One steerable dish, the satellite's main data link, stands out among the smaller antennas of this exhibition piece. It doesn't move, but should look as if it could be pointed. Heights are from the front face of its mounting ring.

- Mounting: a 4.3 mm through hole in the 8 mm thick ring, 106 mm from the telescope's axis.
- Beside it stands the telescope's rim, 191.4 mm in outside diameter and 22 mm high. The dish may reach over it without touching.
- It should stay low, so that visitors still see into the 185 mm opening.
- Indoor use, dusted by hand, painted pale.
- Six a year, one for each satellite.

A pointing mechanism has axes that cross, and that rules out turning the antenna as one piece. Assembling it from small turned parts would mean several tiny bonds. It is therefore printed whole in resin.

Above the ring a 13 mm drum lies across the 10 mm post, with a 5 mm hole through it. Higher up, a 5 mm trunnion crosses at a right angle. Together they read as two pointing axes. A 3 mm rod hangs beside them from the dish, like an actuator.

The dish is 52 mm across and 4 mm thick, with rounded edges. Its underside is at 24 mm, only 2 mm above the telescope's rim, which keeps the whole antenna to 42 mm. It covers 12.5 mm of the opening's edge; that is the price of a dish clearly larger than its neighbours. A short hub stiffens its root, and a post with a 14 mm cap stands in front as the feed. A 4 mm peg, 7.5 mm long, is bonded in the ring.

CAD program (build123d, mm):

```python
"""Large antenna. A dish on a dummy gimbal; x points outward."""

from build123d import *

PEG_D = 4
ANTENNA_PEG_L = 7.5
DISC_POST_D = 7
DISC_T = 3
LARGE_POST_D, LARGE_AT, LARGE_D, LARGE_T, LARGE_CAP_D, LARGE_CAP_AT = 10, 24, 52, 4, 14, 39
DISH_HUB_D, DISH_HUB_T, DISH_EDGE_R, DISH_ROD_AT, DISH_ROD_D, DISH_ROD_L = 18, 3, 1.5, 14, 3, 14
GIMBAL_AT, GIMBAL_D, GIMBAL_BORE, GIMBAL_W, TRUNNION_AT, TRUNNION_D, TRUNNION_L = 8, 13, 5, 12, 17, 5, 18
EDGE = 0.3
ON_FLOOR = (Align.CENTER, Align.CENTER, Align.MIN)
HANGING = (Align.CENTER, Align.CENTER, Align.MAX)


def turned(*profile):
    """A piece turned about z from its (radius, z) corners."""
    with BuildPart() as piece:
        with BuildSketch(Plane.XZ):
            Polygon(*profile, align=None)
        revolve(axis=Axis.Z)
    return piece.part


def peg(diameter, length):
    """Corners of a chamfered peg under z = 0, from the axis outward."""
    return [(0, -length), (diameter / 2 - EDGE, -length), (diameter / 2, EDGE - length), (diameter / 2, 0)]


with BuildPart() as antenna:
    with Locations((0, 0, LARGE_AT)):
        Cylinder(LARGE_D / 2, LARGE_T, align=ON_FLOOR)
        fillet(antenna.edges().filter_by(GeomType.CIRCLE), DISH_EDGE_R)
        Cylinder(DISH_HUB_D / 2, DISH_HUB_T, align=HANGING)
        Cylinder(DISC_POST_D / 2, LARGE_CAP_AT - LARGE_AT, align=ON_FLOOR)
        with Locations((DISH_ROD_AT, 0, 0)):
            Cylinder(DISH_ROD_D / 2, DISH_ROD_L, align=HANGING)
    with Locations((0, 0, LARGE_CAP_AT)):
        Cylinder(LARGE_CAP_D / 2, DISC_T, align=ON_FLOOR)
    add(turned(*peg(PEG_D, ANTENNA_PEG_L), (LARGE_POST_D / 2, 0), (LARGE_POST_D / 2, LARGE_AT), (0, LARGE_AT)))
    with Locations(Plane((0, 0, TRUNNION_AT), z_dir=(1, 0, 0))):
        Cylinder(TRUNNION_D / 2, TRUNNION_L)
    with Locations(Plane((0, 0, GIMBAL_AT), z_dir=(0, 1, 0))):
        Cylinder(GIMBAL_D / 2, GIMBAL_W)
        Hole(GIMBAL_BORE / 2)

result = antenna.part
```
